The thin tube that reaches into the mouth on our air polisher. Water runs in it, round an inner tube of 1.4 mm that carries the powder; leave at least 0.2 mm between them.

Datum: the centre of the nozzle nut's front face, z along the grip's axis. The nut holds the tube in a 2.95 mm bore, 4 mm deep. At the far end a tip, 5.5 mm long, fits over it by a 2.95 mm bore, 1.5 mm deep. The tip should point 66° down from the grip's axis. Its outlet should be about 32 mm ahead of the datum and no more than 5 mm off the axis, so that it stays on the tooth when the grip is rolled.

A firm finger puts 20 N sideways on the tip. It is autoclaved at 135 °C after each patient. The shop bends tube to a radius of two diameters or more. 3,000 a year.

The finger decides the steel. A tube of 2.9 mm with a 0.5 mm wall fits both bores and leaves 0.25 mm round the inner tube. With 20 N about 31.6 mm from the nut it sees 632 Nmm / 1.95 mm³ = 324 MPa. Annealed 304 yields near 205 MPa and would stay bent. Stainless 420 at 50 HRC yields at about 1,200.

Hard tube can't be bent, so it is bent soft, together with the inner tube, and hardens as it cools from brazing. It is then tempered at about 200 °C, because untempered it is brittle and could snap in the mouth; that leaves it near 50 HRC. Then it is polished and passivated.

It has two bends in one plane, both of 6 mm radius, just over two diameters. The first goes up 27°, the second down 93°, which leaves the 66° asked for. The upward bend brings the outlet back to 3.7 mm from the grip's axis; a single bend of 66° with the same end would put it 11.5 mm off.

The model, in OpenSCAD:

```openscad
// Outer tube. The origin is the centre of its end in the nut, 4 mm behind the nut's front face; +x is down.

$fn = 96;
eps = 0.01;

NOZZLE_D = 2.9;
// straights from the nut to the tip, and the bends between
NOZZLE_RUNS = [4.8, 14.3, 3.2];
NOZZLE_BENDS = [-27, 93];
NOZZLE_R = 6;
NOZZLE_WALL = 0.5;
NOZZLE_SEAT = 4;
TIP_SEAT = 1.5;

function nozzle_runs(in_nut, in_tip) =
    [NOZZLE_RUNS[0] + in_nut, NOZZLE_RUNS[1], NOZZLE_RUNS[2] + in_tip];

// Straights and bends in the XZ plane, from the origin along z; a positive bend turns toward +x.
// The two ends run past the path by over.
module rod(d, runs, bends, radius, over = 0, i = 0) {
    before = i == 0 ? over : eps;
    after = i == len(bends) ? over : eps;

    translate([0, 0, -before])
        cylinder(d = d, h = before + runs[i] + after);

    if (i < len(bends)) {
        bend = bends[i];
        side = bend > 0 ? radius : -radius;

        translate([side, 0, runs[i]]) {
            rotate([90, 0, bend > 0 ? 180 : 0])
                rotate_extrude(angle = abs(bend))
                    translate([radius, 0])
                        circle(d = d);

            rotate([0, bend, 0])
                translate([-side, 0, 0])
                    rod(d, runs, bends, radius, over, i + 1);
        }
    }
}

module tube(d, wall, runs, bends = [], radius = 0) {
    difference() {
        rod(d, runs, bends, radius);
        rod(d - 2 * wall, runs, bends, radius, over = eps);
    }
}

tube(NOZZLE_D, NOZZLE_WALL, nozzle_runs(NOZZLE_SEAT, TIP_SEAT), NOZZLE_BENDS, NOZZLE_R);
```
